On a folding engine stand, this piece joins the rear crossbar to the pivot of a leg that points forward and 10 degrees outward; 20,000 are needed a year, for left and right. Measured along its centre line from the crossbar's upright front face (80 mm high), two 6 mm cheek plates lap its sides from 100 mm onward. They stand 42 mm apart, with a 2 mm packer under the inner one, and carry the leg's pivot at 180 mm, at mid-height. The leg is 80 mm high and must come to rest against this piece when swung up 100 to 110 degrees. At 58 mm, also at mid-height, an M14 bolt holds an 8 mm brace on the inner side, pulling about 7.5 kN mostly upward; a 24 mm spacer tube, let in from the outer side, takes the bolt's clamping force.

The cheeks and packer leave 40 mm for the width, and the crossbar offers 80 mm of height to weld to, so I take 80 x 40 mm stock tube in S355. It is sawn, with a 10 degree cut at the rear for the splay and a square cut at the front.

The length sets where the leg stops. At 128 mm the front end is 52 mm behind the pivot, and the leg's face is 40 mm off it, so the leg rests at 2 x atan(52/40) = 105 degrees. This also gives the cheeks 28 mm of lap for their welds.

The wall is 5 mm. If the clamped joint slips, the brace's pull bears on the inner wall with 7,500/(5 x 14) = 107 MPa. That wall has a 15 mm bolt hole; the outer one is opened to 24.5 mm, so the spacer slides in and can be welded from outside. The bolt hole is at mid-height, so one part turned over serves the other side.

The model, in OpenSCAD:

```openscad
// Rail. As on the right; the left one lies the other way up.

$fn = 96;
eps = 0.01;

CLEAR = [[8, 9], [10, 10.5], [12, 13], [14, 15]];
TUBE_W = 40;
TUBE_H = 80;
RAIL_WALL = 5;
RAIL_L = 128;
SPLAY = 10;
RAIL_BOLT = [58, 0];
SPACER_HOLE = 24.5;

function tube_corner(wall) = round(1.5 * wall);

module rounded_rect(w, h, corner) {
    offset(r = corner)
        square([w - 2 * corner, h - 2 * corner], center = true);
}

// A rounded tube along Y, its lower end cut at the splay angle.
module splayed_tube(w, h, wall) {
    corner = tube_corner(wall);
    difference() {
        translate([0, -w / 2, 0])
            rotate([-90, 0, 0])
                linear_extrude(height = RAIL_L + w / 2)
                    difference() {
                        rounded_rect(w, h, corner);
                        rounded_rect(w - 2 * wall, h - 2 * wall, corner - wall);
                    }
        rotate([0, 0, SPLAY])
            translate([-w, -w, -h])
                cube([2 * w, w, 2 * h]);
    }
}

module rail() {
    difference() {
        splayed_tube(TUBE_W, TUBE_H, RAIL_WALL);
        translate([0, RAIL_BOLT[0], RAIL_BOLT[1]])
            rotate([0, 90, 0]) {
                translate([0, 0, -TUBE_W / 2 - eps])
                    cylinder(d = lookup(14, CLEAR), h = TUBE_W / 2 + 2 * eps);
                cylinder(d = SPACER_HOLE, h = TUBE_W / 2 + eps);
            }
    }
}

rail();
```
